The lift belt of a laboratory robot is open-ended, and its two ends butt in a toothed clamp block. We need the part that shuts this block and keeps the belt's teeth in their grooves while the belt pulls with up to about 330 N in an end stop.

The block is 72 mm wide and 80 high. Along lines 5.5 mm in from each side it has M4 threads at heights of 8, 28, 52 and 72 mm, and an M5 thread at 40 mm. The belt is 50 mm wide, and its back stands 0.15 mm proud of the block. A counterweight is then bolted flat against the other side by the two M5 screws, and rests about 75 N on the upper edge. It runs indoors; 150 a year.

The part works as a stiff lid: its screws stand 61 mm apart across a 50 mm belt, and it must press the belt's back down by 0.15 mm. Steel bends a third as much as aluminium of the same thickness, so it is S235, 4 mm thick, laser-cut and zinc-plated.

It has the block's own outline, 72 x 80 mm with 2 mm corners, and its upper edge supports the counterweight.

Eight M4 screws close it before the weight goes on. Their heads must lie below the surface, or the weight would not sit flat. Each countersink is 9 mm across and 2.25 mm deep, which leaves 1.75 mm of straight hole under it. Two 5.5 mm holes at mid-height let the counterweight's screws through to the block.

The model, in CadQuery:

```python
"""Splice plate, where it stands in the robot: z = 0 is its lower edge, its sides are at y = -29.5 and 42.5,
its countersunk face is at x = -116.6 and the face on the block at x = -112.6."""

import math
import cadquery as cq

CLEAR = {2: 2.4, 2.5: 2.9, 3: 3.4, 4: 4.5, 5: 5.5, 6: 6.6}
SUNK_HEAD = 2.24  # ISO 10642 head, in thread diameters
PITCH_LINE = {3: 0.38, 5: 0.57}  # over a pulley's tips, by pitch
HTD = (3.2, 2.2, 1.7)  # the lift belt's HTD 5M: groove width, groove depth, belt back
LIFT_TEETH = 36
SPLICE_L = 80
SPLICE_SCREW_Z = (8, 28, 52, 72)
SPLICE_PLATE_T = 4
YOKE_X = (-53, -45)
CLAMP_Y = (-24, 37)


def pitch_r(teeth, pitch):
    return teeth * pitch / (2 * math.pi)


def tip_r(teeth, pitch):
    return pitch_r(teeth, pitch) - PITCH_LINE[pitch]


LIFT_X = YOKE_X[0] - HTD[2] - tip_r(LIFT_TEETH, 5)
WEIGHT_X = 2 * LIFT_X - YOKE_X[0]
# (z, y), as the ZY workplane takes them
WEIGHT_CLAMP_SCREWS, SPLICE_SCREWS = ([(z, y) for y in CLAMP_Y for z in heights] for heights in ([SPLICE_L / 2], SPLICE_SCREW_Z))

back = WEIGHT_X - SPLICE_PLATE_T
result = (
    cq.Workplane("ZY", origin=(back, 0, 0))
    .moveTo(SPLICE_L / 2, sum(CLAMP_Y) / 2)
    .rect(SPLICE_L, CLAMP_Y[1] - CLAMP_Y[0] + 2 * 5.5)
    .extrude(-SPLICE_PLATE_T)
    .edges("|X")
    .fillet(2)
    .pushPoints(SPLICE_SCREWS)
    .cskHole(CLEAR[4], round(SUNK_HEAD * 4, 1), 90)
    .pushPoints(WEIGHT_CLAMP_SCREWS)
    .hole(CLEAR[5])
)
```
